Your part is the pump chamber of a hand sprayer. Lengths run forward along its axis from the point where that crosses the head's upright column.

- **Piston:** 9.8 mm, with two soft lips, 10.5 mm across when free. It enters from the front, end at 22.4 mm. Its inner end moves from 9.6 to -0.4 mm, where your part stops it. At rest the lips touch at 11.2 to 12 and 16.6 to 17.4 mm.
- **Return spring:** 5.3 mm across, seated at -5 mm.
- **Barrel:** its slanted foot, 4.2 mm wide and reaching from -2 to 3.3 mm, lies on a flat 7 mm above the axis and takes the liquid at 0.35 mm.
- **Body:** of PP, surrounds your part, 15 mm across outside, and must join it tightly for good. Below, it brings liquid at 0.35 mm and leads air away at 13.1 mm. The air hole must be closed at rest and must not nick a lip.

Pressure reaches 6 bar. We need 2,000,000 a year.

The lips need a round bore without a seam, so one polished slide forms it, in PP. It is 10 mm across without draft, and opens to 11.6 mm over the last 1.8 mm to lead the free lips in.

The outside is 12.5 mm, which leaves a 1.25 mm wall: 0.6 x 5 / 1.25 = 2.4 MPa at 6 bar. Three sharp rings, 0.4 mm high, stand on it. When the body is moulded round the part they melt in, seal and lock.

The end wall at -0.4 mm stops the piston. Behind it, a 5.6 mm pocket seats the spring. Two 1.4 mm ports lie right at the closed end, one below for the inlet and one through the flat pad on top, so the inner lip's sealing land stays clear of them at full stroke.

The vent is 0.8 mm across and lies between the resting lips. It opens in a dish 0.12 mm deep, so a passing lip never rubs on its edge.

The model, in OpenSCAD:

```openscad
// Cylinder. Its axis is z, forward from the brief's datum; the brief's "above" is +x.

$fn = 96;
EPS = 0.01;

DRAFT = 1.5;
MOUTH = 22.4;
CYLINDER_R = 6.25;
BORE_R = 5;
LEAD_R = 5.8;
LEAD_L = 1.8;
END_WALL = -0.4;
SPRING_FLOOR = -5;
SPRING_ROOM_R = 2.8;
PAD_TOP = 7;
PAD = [4.8, 7];
PAD_CORNER_R = 1.5;
PORT_D = 1.4;
VENT_AT = 13.1;
VENT_D = 0.8;
RELIEF = 0.12;
DISH_R = 2.5;
PORT_AT = END_WALL + PORT_D / 2 + 0.05;
FUSE_RIB = 0.4;
CYLINDER_RIBS = [6.5, 9.5, 17];

module turned(points) {
    rotate_extrude() polygon(points);
}

module pad() {
    translate([PAD_TOP, 0, PORT_AT + 0.5])
        rotate([0, -90, 0])
            hull()
                for (y = [-1, 1], z = [-1, 1])
                    translate([z * (PAD[1] / 2 - PAD_CORNER_R), y * (PAD[0] / 2 - PAD_CORNER_R), 0])
                        cylinder(h = PAD_TOP, r1 = PAD_CORNER_R, r2 = PAD_CORNER_R + PAD_TOP * tan(DRAFT));
}

module cylinder_form() { // the cylinder's outside, with the pad that the barrel's foot lies on
    rear = SPRING_FLOOR - 1.2;
    turned([
        [0, rear],
        [SPRING_ROOM_R + 0.5, rear],
        [CYLINDER_R, END_WALL - 1.4],
        [CYLINDER_R, MOUTH],
        [0, MOUTH]
    ]);
    pad();
    for (along = CYLINDER_RIBS)
        turned([
            [CYLINDER_R - 0.1, along - FUSE_RIB],
            [CYLINDER_R + FUSE_RIB, along],
            [CYLINDER_R - 0.1, along + FUSE_RIB]
        ]);
}

module cylinder_bore() { // spring's seat, piston's stop and the lead-in for the lips
    turned([
        [0, SPRING_FLOOR],
        [SPRING_ROOM_R, SPRING_FLOOR],
        [SPRING_ROOM_R + 0.1, END_WALL],
        [BORE_R, END_WALL],
        [BORE_R, MOUTH - LEAD_L],
        [LEAD_R, MOUTH],
        [LEAD_R, MOUTH + EPS],
        [0, MOUTH + EPS]
    ]);
    // a shallow dish, so that the lips never touch the vent's edge
    translate([DISH_R - BORE_R - RELIEF, 0, VENT_AT]) sphere(r = DISH_R);
}

// inlet port below and outlet port above
module ports() {
    translate([0, 0, PORT_AT])
        rotate([0, 90, 0])
            cylinder(h = 2 * (PAD_TOP + EPS), d = PORT_D, center = true);
}

module vent() {
    translate([0, 0, VENT_AT])
        rotate([0, -90, 0])
            cylinder(h = CYLINDER_R + EPS, d = VENT_D);
}

difference() {
    cylinder_form();
    cylinder_bore();
    ports();
    vent();
}
```
